- **Where:** both ends of every wheel and roller axle on a tracked underwater robot, 24 per robot and 1,440 a year. One part should serve both kinds.
- **Wheels:** an aluminium sleeve with a 20 mm bore and 28 mm outside diameter carries a plastic disc. The axle ends 0.5 mm below the sleeve's face.
- **Rollers:** the sleeve is 18 mm outside with a closed end that has a 6.6 mm hole, again inside a plastic disc.
- **Fastening:** one M6 countersunk stainless screw into the axle, at about 6 N·m, so roughly 5 kN. On the wheels this force must reach the sleeve and not the axle's end.
- **Also:** keep the disc from walking outward off its sleeve.
- **Surroundings:** grit, stones and fresh water against the outer face.

The cap is a thick washer that spans a 20 mm bore and passes 5 kN from the screw to the sleeve round it. At the bore's edge, 4.5 mm of 6061 gives a shear area of π × 20 × 4.5 = 283 mm², or about 255 mm² with the dimples taken out, so the shear stress is 20 MPa. Bending at the screw's seat is higher, near 200 MPa by a rough estimate, so the torque has to be kept to.

Its back is flat, so it fits the open wheel sleeve and the closed roller sleeve alike. At 34 mm across it reaches 3 mm over the wheel disc's plastic and 8 mm over the roller's, and stops either from working outward.

The screw's head sinks into a 90° seat. A rim stands 1 mm above it and takes the rub of flat faces. It is 26 mm across inside, so a round stone under about 170 mm still strikes the head first, and the hexagon socket has to be cleaned out before a key goes in. Eight shallow dimples ring the head.

With 1,440 a year and a round shape, it is turned from bar and parted off, then dimpled in a jig. Black anodising protects it in the water.

The model, in FreeCAD:

```python
"""Hub cap."""

import math

import FreeCAD as App
import Part
from FreeCAD import Vector

CAP_DIMPLE, CAP_DIMPLE_RADIUS, CAP_DIMPLES = (2.5, 1.5), 9.5, 8


def toward(a, b, length):
    return tuple(p + (q - p) * length / math.dist(a, b) for p, q in zip(a, b))


def half_section(*corners):
    """Corners (r, z) of a turned piece; a third number chamfers that corner."""
    points = []
    for before, corner, after in zip(corners[-1:] + corners[:-1], corners, corners[1:] + corners[:1]):
        here = corner[:2]
        points += [toward(here, before[:2], corner[2]), toward(here, after[:2], corner[2])] if len(corner) > 2 else [here]
    return points


def upright(points):
    """A half section, ready to be revolved about z."""
    corners = [Vector(r, 0, z) for r, z in points]
    return Part.Face(Part.makePolygon(corners + corners[:1]))


CAP_SEAT = 4.5
HUB_CAP_SECTION = half_section((3.3, 0), (17, 0), (17, CAP_SEAT + 1, 1), (13, CAP_SEAT + 1), (12, CAP_SEAT), (6.72, CAP_SEAT), (3.3, CAP_SEAT - 3.42))

cap = upright(HUB_CAP_SECTION).revolve(Vector(0, 0, 0), Vector(0, 0, 1), 360)

dimples = []
for i in range(CAP_DIMPLES):
    angle = 2 * math.pi * i / CAP_DIMPLES
    base = Vector(CAP_DIMPLE_RADIUS * math.cos(angle), CAP_DIMPLE_RADIUS * math.sin(angle), CAP_SEAT - CAP_DIMPLE[1])
    # each cutter stands 1 mm proud of the seat
    dimples.append(Part.makeCylinder(CAP_DIMPLE[0] / 2, CAP_DIMPLE[1] + 1, base))

result = cap.cut(dimples)
Part.show(result)
```
